- Seals the hand-tightened screw closures of a drone's pesticide tank: two filler caps and one drain bowl, all on necks of the same size.
- Neck: flat end face from 56 to 69 mm in diameter.
- Closure: flat seat at the bottom of a recess 1.5 mm deep and 67.8 to 68 mm in diameter. In the drain bowl the seat begins at 62 mm.
- In the fillers, a strainer's rim lies on the neck: 60 mm in diameter and 1.5 mm thick. It must not hold the cap off.
- It has to stay in the closure when that is unscrewed.
- Mix with solvents, sun, daily opening.
- 900 a year.

Solvents in pesticides swell common rubbers, so the ring is FKM. It is flat, and is die-cut from 2 mm sheet without a mould.

Thickness follows from the strainer. Tightened by hand, the ring should go down from 2 to about 1.7 mm, a squeeze of 15 %, and still stand 0.2 mm above the 1.5 mm rim. The cap therefore presses on rubber and not on the strainer.

The outside is 68.5 mm, slightly more than the recess, so the ring is pressed in and stays there when the closure comes off. The 63 mm bore makes a band 2.75 mm wide, all of it over the neck's flat face.

The bore follows from the room in the fillers. Rubber keeps its volume, so at 1.7 mm the band squeezes out to 2.75 x 2 / 1.7 = 3.2 mm. Between recess and rim there are (67.9 - 60) / 2 = 3.95 mm, so it stays about 0.7 mm clear of the rim. A 61 mm bore would also clear the rim while the ring is loose, by 0.5 mm, but its band of 3.75 mm needs 4.4 mm at 1.7 mm. It would jam against the rim at about 1.9 mm, and further tightening would force it over the strainer.

The model, in build123d:

```python
"""Cap gasket."""

from build123d import *

NECK_THREAD = 72
GASKET_T = 2


def circles(d, *centres):
    with BuildSketch() as s:
        with Locations(*(centres or [(0, 0)])):
            Circle(d / 2)
    return s.sketch


def pad(plane, sketch, start, end, mode=Mode.ADD):
    return extrude(plane.offset(start) * sketch, end - start, dir=plane.z_dir, mode=mode)


def pad_z(sketch, start, end, mode=Mode.ADD):
    return pad(Plane.XY, sketch, start, end, mode)


def make_plate(sketch, thickness):
    with BuildPart() as p:
        pad_z(sketch, 0, thickness)
    return p.part


d = NECK_THREAD - 3.5
bore = 63  # leaves the squeezed band room outside the strainer's rim
height = GASKET_T

result = make_plate(circles(d) - circles(bore), height)
```
